A forearm support is set by two pivots 86 mm apart, and a single hand knob must lock both. This plate is the outer half of that lock. Heights are from its inner face when locked.

- Each pivot is a fixed stud with a 24 mm collar. On the collar are 40 radial face teeth with a 60° included angle, working between 14 and 24 mm diameter, with their pitch plane at 0.8 mm.
- A shoulder screw stands in each stud: shoulder 8 mm, head 13 mm across and 3.1 mm high, its underside at 5.2 mm.
- Midway, an M6 wing knob draws the plate inward with about 1.5 kN.
- Loosened, the plate must lift 2 mm and no further, and stay captive.
- Torque at one pivot: 20 N m, without play.
- Handled and disinfected daily. 100 a year.

Face teeth centre themselves and have no play, so the plate carries two rings of 40, giving 9° steps. At the rim they are 1.4 mm high, and 2 mm of lift frees them.

A real cutter's tip is blunt: if it is 0.2 mm wide, the roots end 0.17 mm short. Sharp crests would bottom there before the flanks seat, and the teeth would have 0.1 mm of play each way. The plate's crests are therefore cut 0.2 mm lower, along their whole slope. That leaves only 0.03 mm over the studs' roots, so the cutter's tip may be no wider than 0.2 mm. The studs' crests meet the plate's roots in the same way, and the studs' designer is asked to lower them by 0.2 mm too. Until they are, the play remains.

The plate is a slot shape, 29 mm wide, laser-cut from 8 mm stainless. The inner face of each end is then milled to a flat cone, which sets the height of the crests, and in the same setting the teeth are milled with a pointed cutter. Each end has an 8.1 mm hole with a 14 mm counterbore, whose floor lies at a height of 3.2 mm. The screw's head, 2 mm above that floor, stops the lift and lies almost flush. A 6.6 mm hole in the middle passes the knob.

The knob bends the plate: 750 N × 43 mm = 32 N m, over 239 mm³ beside the hole, is 135 MPa. A 6 mm plate would reach 240 MPa and yield.

At 20 N m the teeth push outward with about 0.8 kN after friction, slightly more than the 0.75 kN from the knob. The lock may slip at full load unless the knob is drawn up harder, so this has to be tested.

CAD program (build123d, mm):

```python
"""Link plate."""

import math
from build123d import *

CLEAR = {2.5: 2.7, 3: 3.4, 4: 4.5, 5: 5.5, 6: 6.6, 8: 9, 10: 11}
OFFSET_L = 86
OFFSET_W = 29
LOCK_PLATE_T = 10
LINK_PLATE_T = 8
STANDOFF_L = 23
FACE_TEETH = 40
TOOTH_ANGLE = 60
COLLAR_D = 24
PLATE_GAP = 0.6
LOCK_TRAVEL = 2
TOOTH_SLOPE = math.tan(math.pi / 2 / FACE_TEETH) / math.tan(math.radians(TOOTH_ANGLE / 2))  # of roots and tips, from the pitch plane
TOOTH_HALF = TOOTH_SLOPE * COLLAR_D / 2
CREST_CUT = 0.2  # the crests are so much lower than sharp ones, and clear the blunt roots that a real cutter leaves
LINK_PLATE_Z = STANDOFF_L + LOCK_PLATE_T + PLATE_GAP
PITCH_Z = LINK_PLATE_Z + TOOTH_HALF
STUD_SEAT_Z = PITCH_Z - 0.6
PIVOT_SHOULDER = (8, 5)
PIVOT_HOLE, PIVOT_SINK = PIVOT_SHOULDER[0] + 0.1, 14
PIVOT_FLOOR = STUD_SEAT_Z + PIVOT_SHOULDER[1] - LOCK_TRAVEL - LINK_PLATE_Z


def at(origin, z=(0, 0, 1), x=None):
    """A place, by where the piece's origin, z axis and x axis lie."""
    return Plane(origin, x_dir=x, z_dir=z).location


def tooth_groove(start, end):
    """A V groove along x from radius start to end, as a pointed cutter leaves it; z = 0 is the pitch plane."""
    high = 2.5 * TOOTH_HALF
    wide, root = high * math.tan(math.radians(TOOTH_ANGLE / 2)), lambda r: Vector(r, 0, -TOOTH_SLOPE * r)
    with BuildPart() as groove:
        with BuildSketch(Plane(root(start), (0, 1, 0), (1, 0, 0))):
            Polygon((0, 0), (wide, high), (-wide, high), align=None)
        extrude(amount=(root(end) - root(start)).length, dir=root(1).normalized())
        with BuildSketch(Plane(root(end), (0, 1, 0), (1, 0, 0))):
            Polygon((0, 0), (-wide, high), (0, high), align=None)
        revolve(axis=Axis(root(end), (0, 0, 1)), revolution_arc=180)
    return groove.part


PLATE_GROOVE = (PIVOT_HOLE / 2 - 1, COLLAR_D / 2 + 0.7)
OFFSET_ENDS = [(0, 0), (OFFSET_L, 0)]


def offset_outline():
    with BuildSketch() as outline:
        with Locations((OFFSET_L / 2, 0)):
            SlotCenterToCenter(OFFSET_L, OFFSET_W)
    return outline.sketch


groove = tooth_groove(*PLATE_GROOVE)
with BuildPart() as plate:
    extrude(offset_outline(), LINK_PLATE_T)
    with Locations(*[(x, y, LINK_PLATE_T) for x, y in OFFSET_ENDS]):
        CounterBoreHole(PIVOT_HOLE / 2, PIVOT_SINK / 2, LINK_PLATE_T - PIVOT_FLOOR)
    with Locations((OFFSET_L / 2, 0)):
        Hole(CLEAR[6] / 2)
    with Locations(*OFFSET_ENDS):  # a flat cone, on which the crests lie
        Cone((TOOTH_HALF + CREST_CUT) / TOOTH_SLOPE, 0, TOOTH_HALF + CREST_CUT, align=(Align.CENTER, Align.CENTER, Align.MIN), mode=Mode.SUBTRACT)
    with Locations(*[at((x, y, TOOTH_HALF), (0, 0, -1), (1, 0, 0)) for x, y in OFFSET_ENDS]), PolarLocations(0, FACE_TEETH, 180 / FACE_TEETH):
        add(groove, mode=Mode.SUBTRACT)

result = plate.part
```
